- Upper rail of a swing-out gate that supports a table leaf; it ties the hinged post to the outer leg.
- Datum: centre of the post's mortise, at the post's face.
- The leg's face is 346 mm away, with its mortise at the same height.
- Both mortises are 74 mm high and 21 mm wide, with 6 mm corner radii and mouths chamfered 2 mm. Depth is 30 mm in the post and 40 mm in the leg.
- Two 5 mm hinge screws cross the post's mortise from one face, 15 mm in from the datum: one at mid-height, one 20 mm above.
- As the gate swings, the rail passes under a hinge knuckle 55 mm above datum.
- Worst load: a 200 N sideways kick at the leg's foot, 611 mm below, which bends and twists the rail's ends.
- Indoor use, 1,000 a year.

A kick at the foot attacks the tenons first, so I make them as thick as the mortises allow: 20.8 mm. Against an 11.8 mm tenon of the same height, that is (20.8 / 11.8)², about three times the bending strength. They are 73.8 mm high, 29 mm long in the post and 39 mm in the leg.

The rail itself is pine, 30 x 80 mm. Its shoulders cover the mortises' chamfers, and its top edge passes 15 mm under the knuckle. A 2 mm fillet at each tenon's root avoids a sharp corner and lies in the chamfer.

The short tenon has three 3.3 mm holes, at mid-height and 20 mm above and below. The screws use two of them, so the rail can go in with either edge up. The router cuts half of each tenon from either face.

The part in CadQuery (millimetres):

```python
"""Gate top rail. The origin is midway between its shoulders; the brief's datum lies at X = -173."""

import cadquery as cq

HEIGHT = 720
TOP_T = 40
UNDERSIDE = HEIGHT - TOP_T
LEG_W = 52
RAIL_T, RAIL_R = 30, 3
MORTISE_W = 12
MORTISE_DEPTH = 30
TOP_RAIL_MORTISE_L = 74
GATE_MORTISE_W, GATE_LEG_DEPTH = 21, 40  # a kick at the foot bends and twists the gate's tenons
GLUE_FIT, GLUE_ROOM, ROOT_R = 0.2, 1, 2  # the fillet at a tenon's root lies in the chamfer
GATE_TENON_T, TENON_R = GATE_MORTISE_W - GLUE_FIT, (MORTISE_W - GLUE_FIT) / 2
TENON_L = MORTISE_DEPTH - GLUE_ROOM
TOP_RAIL_TENON_H = TOP_RAIL_MORTISE_L - GLUE_FIT
PILOT_D = 3.3
PILOT_DEPTH = 32
UPPER_HINGE_HOLES = [(15, -20), (15, 0), (15, 20), (37, -10), (37, 10)]
SEAT_H = 4
GATE_W = 450
TOP_RAIL_H, GATE_HORN = 80, 21  # the top rail is set down to pass the leaf hinge and leave wood above it
UPPER_HINGE_Z = 625  # the hinge's middle, set low to keep its screws away from the post's end
GATE_SPAN = GATE_W - 2 * LEG_W
TOP_RAIL_Z = UNDERSIDE - SEAT_H - GATE_HORN - TOP_RAIL_H / 2


def tenon_pilots(holes, z):
    """Where a gate hinge's outer screws pass through a rail's tenon, whichever edge is up."""
    return sorted({(x - GATE_W / 2, up * (z + y)) for x, y in holes for up in (1, -1) if x > LEG_W - TENON_L})


TOP_RAIL_PILOTS = tenon_pilots(UPPER_HINGE_HOLES, UPPER_HINGE_Z - TOP_RAIL_Z)


def rail(span, tenon_l, height, tenon_h, tenon_t, longer=0):
    """A rail along X with a four-shouldered tenon on each end, that at +X so much longer."""
    tenons = (
        cq.Workplane("XY")
        .box(span + 2 * tenon_l + longer, tenon_t, tenon_h)
        .edges("|X")
        .fillet(TENON_R)
        .translate((longer / 2, 0, 0))
    )

    def at_root(edge):
        c = edge.Center()
        return (
            abs(abs(c.x) - span / 2) < 0.01
            and abs(c.y) < tenon_t / 2 + 0.01
            and abs(c.z) < tenon_h / 2 + 0.01
        )

    return (
        cq.Workplane("XY")
        .box(span, RAIL_T, height)
        .edges("|X")
        .fillet(RAIL_R)
        .union(tenons)
        .edges()
        .filter(at_root)
        .fillet(ROOT_R)
    )


bar = rail(
    GATE_SPAN,
    TENON_L,
    TOP_RAIL_H,
    TOP_RAIL_TENON_H,
    GATE_TENON_T,
    longer=GATE_LEG_DEPTH - MORTISE_DEPTH,
)

result = (
    bar.copyWorkplane(cq.Workplane("XZ", origin=(0, -GATE_TENON_T / 2, 0)))
    .pushPoints(TOP_RAIL_PILOTS)
    .hole(PILOT_D, PILOT_DEPTH)
)
```
